- Left inner wall of a plastering machine's lifting carriage. 300 a year, in mortar dust.
- Datum: the lift shaft's axis at this wall's inboard face. x outboard, y towards the plastered wall, z up, in mm.
- Shaft bearing: two 10 mm shoulder screws, z ±37.5.
- Roller axles, M8: y 145.1, z −63 and 62.
- Motor bed, M6: y 104, 184, 249, z −55.
- Rear rollers' M10 jack screws, along y: x 46 and 84, z −63 and 62, threads held at y −99.
- Outer wall, M6, also at y −99: x 65, z ±20.
- Front wall, y 327: M6, x −17, z ±65.
- Floor, z −92: M10, x 17, y −87 and 308. Deck: z 94.
- Cable grommets, 12 mm: y −12, z 82; y 284, z −20.
- Loads: 4 kN vertical at the pinion, 1.8 kN per roller.
- Pinion backlash: 0.3 mm, half of it from the rack's teeth and half from the pinion's.

Shaft and roller axles must keep their places to each other, or the pinion's 0.3 mm of backlash is lost. So one sheet carries both, and the motor bed too. It is S235, 3 mm thick, laser cut, folded and zinc plated.

The side is 426 × 186 mm. Its back edge folds outboard into a web 98 mm wide, which holds clinch nuts for the four jack screws and overlaps the outer wall. A tab folds inboard for the front wall, and two fold outboard onto the floor.

The holes that fix the mesh aren't left to the laser. Those for bearing, axles and motor bed are drilled and reamed in one jig: 10 mm for the shoulder screws, 8.1 and 6.1 mm for the others, so that the screws themselves locate. The shaft passes through a 36 mm hole.

Three windows with 12 mm corners lie between these points and save 0.58 kg.

The part in FreeCAD (millimetres):

```python
"""Inner plate left. The origin is on the floor between the masts, with x to the right: the brief's datum lies at (-268, -84, 270), and outboard is -x."""

import FreeCAD as App
import Part
from FreeCAD import Vector

X, Y, Z = Vector(1, 0, 0), Vector(0, 1, 0), Vector(0, 0, 1)
CLEAR = {3: 3.4, 4: 4.5, 5: 5.5, 6: 6.6, 8: 9, 10: 11, 12: 12.5}
CLINCH = {6: (8.7, 0.9, 11, 4), 8: (10.5, 1.4, 12.7, 5.5), 10: (14, 2.2, 17.4, 7.5)}  # clinch nuts: hole, shank, body, its height
GROMMET_HOLE = 12
FITTED = {6: 6.1, 8: 8.1}  # jig-drilled holes that locate on their screws
FRONT = 245
MAST_D = 80
MODULE = 2
RACK_H = 16
FLOOR_Z, DECK_Z = 177, 365
HOOD_T, PAN_T, WALL_T, PLATE_T = 1, 1, 2, 3
INSIDE_LOW = FLOOR_Z + PAN_T
INSIDE_TOP = DECK_Z - HOOD_T
REST_X, REST_YS = 285, (-171, 224)
INNER_X = 268
OUTER_X = 374
WEB_Y = -186
TAB = 31
ROLLER_ZS, SET_BOLT_XS = (207, 332), (314, 352)
LAP_ZS = (250, 290)
ROLLER_D = 42
ROLLER_Y = MAST_D / 2 + ROLLER_D / 2 + 0.1
WALL_BOLT_X, WALL_BOLT_ZS = 251, (205, 335)
INNER_WINDOWS = [((-42, 42), (236, 332)), ((82, 182), (236, 345)), ((-165, -122), (205, 345))]
PINION_TEETH = 30
PINION_R = MODULE * PINION_TEETH / 2
SHAFT_Y, SHAFT_Z, SHAFT_D = -(MAST_D / 2 + RACK_H - MODULE + PINION_R), 270, 25
FLANGE_BOLTS = 75
FLANGE_HOLE = 10
BED_BOLT_YS, BED_BOLT_Z = (20, 100, 165), 215
LOOM_HOLES = ((-96, 352), (200, 250))


def holes(part, points, along, d, depth):
    return part.cut([Part.makeCylinder(d / 2, depth, Vector(*p), along) for p in points])


def panel(ys, zs):
    return Part.makeBox(PLATE_T, ys[1] - ys[0], zs[1] - zs[0], Vector(INNER_X, ys[0], zs[0]))


def window(part, ys, zs, r=2):
    opening = panel(ys, zs)
    corners = [e for e in opening.Edges if e.BoundBox.XLength > PLATE_T / 2]
    return part.cut(opening.makeFillet(r, corners))


def pierce(part, points, d):
    return holes(part, [(INNER_X, y, z) for y, z in points], X, d, PLATE_T)


def about(middle, size):
    return (middle - size / 2, middle + size / 2)


def flange(part, a, b, wall, leg, length, t):
    """A square bend with an inside radius of t, and its reliefs. a to b is the outer corner, from which the sheet runs along wall and the flange along leg."""
    a, b = Vector(*a), Vector(*b)
    way, width, outer, relief = (b - a).normalize(), (b - a).Length, 2 * t, max(t, 1.5)

    def slab(points, up, through):
        corners = [a + way * u + up * v for u, v in points]
        return Part.Face(Part.makePolygon(corners + corners[:1])).extrude(through * t)

    deep = outer + relief
    part = part.cut(slab([(-relief, 0), (width + relief, 0), (width + relief, deep), (width, deep), (width, outer), (0, outer), (0, deep), (-relief, deep)], wall, leg))
    centre, diagonal = a + (wall + leg) * outer, (wall + leg).normalize()
    arcs = [Part.Arc(centre - leg * r, centre - diagonal * r, centre - wall * r).toShape() for r in (t, outer)]
    ends = [Part.makeLine(centre - v * t, centre - v * outer) for v in (leg, wall)]
    bend = Part.Face(Part.Wire([arcs[0], ends[1], arcs[1], ends[0]])).extrude(way * width)
    leaf = slab([(0, outer), (width, outer), (width, length), (0, length)], leg, wall)
    return part.fuse(bend).fuse(leaf).removeSplitter()


AXLES = [(ROLLER_Y, z) for z in ROLLER_ZS]
SET_BOLTS = [(x, z) for z in ROLLER_ZS for x in SET_BOLT_XS]
LAP_SCREWS = [(sum(SET_BOLT_XS) / 2, z) for z in LAP_ZS]
WEB_Z = (ROLLER_ZS[0] - 14, INSIDE_TOP)


def inner_plate(windows):
    """Inner wall of a guide housing. It carries the shaft bearing, the motor bed and the front wall"""
    x, back, front = INNER_X + PLATE_T, WEB_Y + PLATE_T, FRONT - WALL_T
    part = panel((back, front), (INSIDE_LOW, INSIDE_TOP))
    for ys, zs in windows:
        part = window(part, ys, zs, 12)
    part = pierce(part, [(SHAFT_Y, SHAFT_Z)], SHAFT_D + 11)
    part = pierce(part, [(SHAFT_Y, z) for z in about(SHAFT_Z, FLANGE_BOLTS)], FLANGE_HOLE)
    part = pierce(part, AXLES, FITTED[8])
    part = pierce(part, [(y, BED_BOLT_Z) for y in BED_BOLT_YS], FITTED[6])
    part = pierce(part, LOOM_HOLES, GROMMET_HOLE)
    part = flange(part, (INNER_X, back, WEB_Z[0]), (INNER_X, back, WEB_Z[1]), Y, X, OUTER_X - INNER_X - 8, PLATE_T)
    part = flange(part, (x, front, WEB_Z[0]), (x, front, WEB_Z[1] - 10), -Y, -X, TAB, PLATE_T)
    for ys in ((back, back + 45), (front - 45, front)):
        part = flange(part, (INNER_X, ys[0], INSIDE_LOW), (INNER_X, ys[1], INSIDE_LOW), Z, X, TAB, PLATE_T)
    part = holes(part, [(u, back, z) for u, z in SET_BOLTS], Y, CLINCH[10][0], PLATE_T)
    part = holes(part, [(u, back, z) for u, z in LAP_SCREWS], Y, CLEAR[6], PLATE_T)
    part = holes(part, [(WALL_BOLT_X, front, z) for z in WALL_BOLT_ZS], -Y, CLEAR[6], PLATE_T)
    part = holes(part, [(REST_X, y, INSIDE_LOW) for y in REST_YS], Z, CLEAR[10], PLATE_T)
    return part.removeSplitter()


piece = inner_plate(INNER_WINDOWS)

result = piece.mirror(Vector(0, 0, 0), X)
Part.show(result)
```
